- Joins a screen mast to the flat deck of a transport robot.
- Mast: thin steel box, 133 wide and 42 deep, to be welded to the foot. Datum: its front face, on the centre line.
- A plug and its leads stand inside the mast, so the box must stay open below.
- Deck threads at 86 each side: M5 at 14 and 39 behind the datum, M4 at 62 behind.
- Load: someone pushes 250 N backwards at the screen, 620 above the deck: 155 N m.
- Racks stop just behind the mast: nothing may reach more than 75 behind the datum.
- It is in full view, and people brush past it.
- 300 a year.

Three screws a side have to take 155 N m. If the foot tips about its rear edge, 70 mm back, each front screw pulls about 1.0 kN.

I fold the foot from one 5 mm plate, 192 x 70 mm. Two tabs, 46 mm high and 42 long, stand up from a notch and are welded to the mast's sides. The notch leaves the box open for the plug. A strip 23 mm deep behind it joins both halves.

Folded plate alone is too weak to tip that way. The rear edge presses up with 1.8 kN a side, 28 mm behind the tab; less the M4 screw's share, that is 47 N m in the 19.5 mm of plate beside the notch, or 570 MPa, and S355 yields at 355. It would bend there and throw more load on the front screws. So each tab has a 5 mm gusset of the same steel welded behind it and down onto the strip, 30 mm high and 26 long, which sees about 90 MPa at the tab. Its rear end is blunt, 5 mm high, to leave no sharp tip.

With the gussets, the weak place is between tab and front screw: 1.0 kN x 17 mm over a strip about 20 mm wide gives 210 MPa. Plate of 4 mm would see 330, too near the yield of S355, and mild steel would have little left even at 5 mm. A pull test should confirm it.

The M5 holes are slots, 8 x 5.5 mm across the foot, which take up the spread of folding and welding. The M4 holes are round. Outer corners are rounded to 8 mm. It is laser cut, bent, tumbled and powder coated with the mast. The gussets are cut and tumbled with it, and welded on before the coat.

CAD program (FreeCAD, mm):

```python
"""Mast foot. Two tabs are folded up out of its notch and welded to the mast's sides. A gusset backs each tab.

The mast's front face lies at y = -346, and +y points backwards; the foot stands on the deck at z = 0.
"""

import FreeCAD as App
import Part
from FreeCAD import Vector
import math


def both(*points):
    """The points on the robot's right, then their mirror images on its left."""
    return [(side * x, *rest) for side in SIDES for x, *rest in points]


SIDES = -1, 1
CLEAR = {3: 3.4, 4: 4.5, 5: 5.5, 6: 6.6, 8: 9}  # clearance holes
MAST_W = 133
MAST_FRONT = -346
MAST_D = 42
FOOT_W, FOOT_D, FOOT_T, FOOT_H, FOOT_R, FOOT_BOLT_X = 192, 70, 5, 46, 8, 86
GUSSET_L, GUSSET_H, GUSSET_END = 26, 30, 5  # length, height at the tab, and height of the blunt rear end
FOOT_SLOTS, FOOT_HOLES = both((FOOT_BOLT_X, MAST_FRONT + 14), (FOOT_BOLT_X, MAST_FRONT + 39)), both((FOOT_BOLT_X, MAST_FRONT + 62))


def bent(x, y, length, height, t):
    """The upright section at y of a sheet t thick, bent to an inside radius of t."""
    def at(dx, z):
        return Vector(x + dx, y, z)

    c = math.sqrt(0.5)
    return Part.Face(Part.Wire([
        Part.LineSegment(at(0, height), at(0, 2 * t)).toShape(),
        Part.Arc(at(0, 2 * t), at(2 * t * (1 - c), 2 * t * (1 - c)), at(2 * t, 0)).toShape(),
        Part.LineSegment(at(2 * t, 0), at(length, 0)).toShape(),
        Part.LineSegment(at(length, 0), at(length, t)).toShape(),
        Part.LineSegment(at(length, t), at(2 * t, t)).toShape(),
        Part.Arc(at(2 * t, t), at(t * (2 - c), t * (2 - c)), at(t, 2 * t)).toShape(),
        Part.LineSegment(at(t, 2 * t), at(t, height)).toShape(),
        Part.LineSegment(at(t, height), at(0, height)).toShape(),
    ]))


def slot(x, y, length, width, depth):
    """A slot along x, centred on (x, y), from z = 0 up."""
    r = width / 2
    d = length / 2 - r
    a, b = Vector(x - d, y - r, 0), Vector(x + d, y - r, 0)
    c, e = Vector(x + d, y + r, 0), Vector(x - d, y + r, 0)
    outline = Part.Wire([
        Part.LineSegment(a, b).toShape(),
        Part.Arc(b, Vector(x + d + r, y, 0), c).toShape(),
        Part.LineSegment(c, e).toShape(),
        Part.Arc(e, Vector(x - d - r, y, 0), a).toShape(),
    ])
    return Part.Face(outline).extrude(Vector(0, 0, depth))


MAST_REAR = MAST_FRONT + MAST_D

half = MAST_W / 2
plate = Part.makeBox(FOOT_W, FOOT_D, FOOT_T, Vector(-FOOT_W / 2, MAST_FRONT, 0))
plate = plate.makeFillet(FOOT_R, [e for e in plate.Edges if e.BoundBox.ZLength > FOOT_T / 2])
notch = Part.makeBox(MAST_W + 4 * FOOT_T, MAST_D + FOOT_T, FOOT_T, Vector(-half - 2 * FOOT_T, MAST_FRONT, 0))

tab = bent(half, MAST_REAR, 3 * FOOT_T, FOOT_H, FOOT_T).extrude(Vector(0, -MAST_D, 0))
folds = [tab, tab.mirror(Vector(0, 0, 0), Vector(1, 0, 0))]

gussets = []
for side in SIDES:  # gussets, welded behind the tabs and down onto the strip
    x = side * half
    outline = Part.makePolygon([
        Vector(x, MAST_REAR, FOOT_T),
        Vector(x, MAST_REAR + GUSSET_L, FOOT_T),
        Vector(x, MAST_REAR + GUSSET_L, FOOT_T + GUSSET_END),
        Vector(x, MAST_REAR, FOOT_T + GUSSET_H),
        Vector(x, MAST_REAR, FOOT_T),
    ])
    gussets.append(Part.Face(outline).extrude(Vector(side * FOOT_T, 0, 0)))

foot = plate.cut(notch).multiFuse(folds + gussets).removeSplitter()

holes = [slot(x, y, 8, CLEAR[5], FOOT_T) for x, y in FOOT_SLOTS]
holes += [Part.makeCylinder(CLEAR[4] / 2, FOOT_T, Vector(x, y, 0)) for x, y in FOOT_HOLES]
foot = foot.cut(holes)

result = foot
Part.show(result)
```
